- One of three upright posts of a rover's camera mast, the single one at the back.
- Datum: the post's lower end, z = 0, level with the underside of the wooden foot beam (13 thick) that holds it.
- Shelves are threaded over it and fixed at z 579 to 585, 805 to 830 and 930 to 934. The top one must be flush with the post's end.
- Thin diagonal struts are tied to it between z 350 and 415, and a 310 g battery is strapped to it between z 41 and 91.
- Holes in beam and shelves will be drilled to suit the post.
- Worst loads: 30 N along it when the rover brakes, and 0.5 N m of bending on a side slope.
- Weight this high makes the rover tip sooner.
- 45 °C and damp. Five a year, as cheap as possible.

Nothing here asks for more than a straight stick. A 10 mm ash dowel, sawn to 934 mm, runs from the beam's underside to the top shelf's upper face.

At 10 mm the section modulus is 98 mm³, so 0.5 N m gives 5 MPa, far below what ash bears. The post weighs about 50 g. A solid aluminium rod of the same size would weigh 200 g, and a thin tube would offer glue and ties no better hold.

Wood also glues directly into beam and shelves, so the post needs no holes or clamps that would weaken it. The struts are tied round it and can be moved. Ash swells a little in damp air. Across 10 mm that is small.

CAD program (CadQuery, mm):

```python
"""Rear post."""

import cadquery as cq

POST_D = 10
MAST_TOP = 1026
FOOT_TOP = 105
FOOT_BEAM = (18, 52, 13)
BEAM_Z = FOOT_TOP - FOOT_BEAM[2]

REAR_POST_L = MAST_TOP - BEAM_Z

result = cq.Workplane("XY").circle(POST_D / 2).extrude(REAR_POST_L)
```
